The last turning piece of a welding robot's wrist carries the torch. Distances are taken back from the tool face.

- Tool side: six M4 on a 50 mm circle, 36 mm H7 pilot 4 mm deep, 5 mm dowel at radius 25 between two threads
- Bearing inner ring: 60 mm bore, from 10 to 18 mm back
- Drive gear behind it: 64 mm face at 18 mm, 36 mm spigot 3 mm long, three M5 threads on a 48 mm circle, 28 mm bore
- Gear and flange must clamp the inner ring whatever its width
- Lip seal for a 65 mm shaft, from 2 to 6 mm back
- A 19 mm torch cable passes through the middle
- 24 N m peak; spatter and dust
- Yearly need: 1,500

Everything here is round about one axis, so the flange is turned from C45 and its holes are made on the mill. 

A 60 mm land enters the bearing, and a 65 mm collar bears on the inner ring and serves as the seal's track. The land is 7.7 mm long where the ring is 8, so the flange stands 0.3 mm clear of the gear. The screws then always squeeze the ring.

Three M5 screws at about 6.4 kN hold 3 × 6,400 × 0.15 × 0.031 = 89 N m by friction, well above 24.

Their heads are sunk 6 mm into the tool face, at 30° between the M4 threads, so that a tool lies flat. The 28 mm bore continues the gear's, with room for the cable. A 36 mm recess at the back centres the flange on the gear's spigot.

The model, in CadQuery:

```python
"""Tool flange. z rises toward the tool along the flange's axis; the tool face is at z = 160, and distances back from it count down from there."""

import math
import cadquery as cq

FLANGE_X = 160
LEAD_IN = 0.5
PITCH = {3: 0.5, 4: 0.7, 5: 0.8, 6: 1, 8: 1.25, 10: 1.5, 12: 1.75, 16: 2, 20: 2.5}
CLEAR = {3: 3.4, 4: 4.5, 5: 5.5, 6: 6.6, 8: 9, 10: 11, 12: 13.5, 16: 18}


def ring(d, count, start=0):
    angles = [math.radians(start + 360 * k / count) for k in range(count)]
    return [(d / 2 * math.cos(a), d / 2 * math.sin(a)) for a in angles]


def spun(points):
    """A solid of revolution through (diameter, z) points."""
    return cq.Workplane("XZ").polyline([(d / 2, z) for d, z in points]).close().revolve(360, (0, 0), (0, 1))


DRILL_POINT = math.tan(math.radians(20)) / 2  # cone of a 140 degree drill, in diameters


def blind_hole(d, depth, pilot, pilot_depth):
    """The waste of a tapped or reamed hole and its drilled pilot, with the mouth at z = 0."""
    return spun([
        (0, 1), (d, 1), (d, -depth), (pilot, -depth), (pilot, -pilot_depth),
        (0, -pilot_depth - pilot * DRILL_POINT),
    ])


FLANGE_BEARING_X = 142
TOOL_HOLES, FLANGE_HOLES, TOOL_DOWEL = ring(50, 6), ring(48, 3, 30), [(0, 25)]  # tool face: six M4 on a 50 circle, 36 H7 pilot, one 5 dowel
FLANGE_GAP = 0.3

back = FLANGE_BEARING_X + FLANGE_GAP
shoulder = FLANGE_BEARING_X + 8
web_back, web_front = FLANGE_BEARING_X + 4, FLANGE_X - 4

# Turned contours: (diameter, z) points, with the proud corners chamfered
outside = [
    (60 - 2 * LEAD_IN, back), (60, back + LEAD_IN), (60, shoulder),
    (65 - 2 * LEAD_IN, shoulder), (65, shoulder + LEAD_IN),
    (65, FLANGE_X - LEAD_IN), (65 - 2 * LEAD_IN, FLANGE_X),
]
inside = [
    (36 + 2 * LEAD_IN, back), (36, back + LEAD_IN), (36, web_back),
    (28 + 2 * LEAD_IN, web_back), (28, web_back + LEAD_IN),
    (28, web_front - LEAD_IN), (28 + 2 * LEAD_IN, web_front),
    (36, web_front), (36, FLANGE_X - LEAD_IN), (36 + 2 * LEAD_IN, FLANGE_X),
]

flange = (
    spun(outside + inside[::-1])
    .copyWorkplane(cq.Workplane("XY", origin=(0, 0, FLANGE_X)))
    .pushPoints(FLANGE_HOLES)
    .cboreHole(CLEAR[5], 9.5, 6)
)

tap = blind_hole(4, 10, 3.3, 10 + 1.6 * PITCH[4])
for x, y in TOOL_HOLES:
    flange = flange.cut(tap.translate((x, y, FLANGE_X)))

ream = blind_hole(5, 6, 4.8, 7)
for x, y in TOOL_DOWEL:
    flange = flange.cut(ream.translate((x, y, FLANGE_X)))

result = flange
```
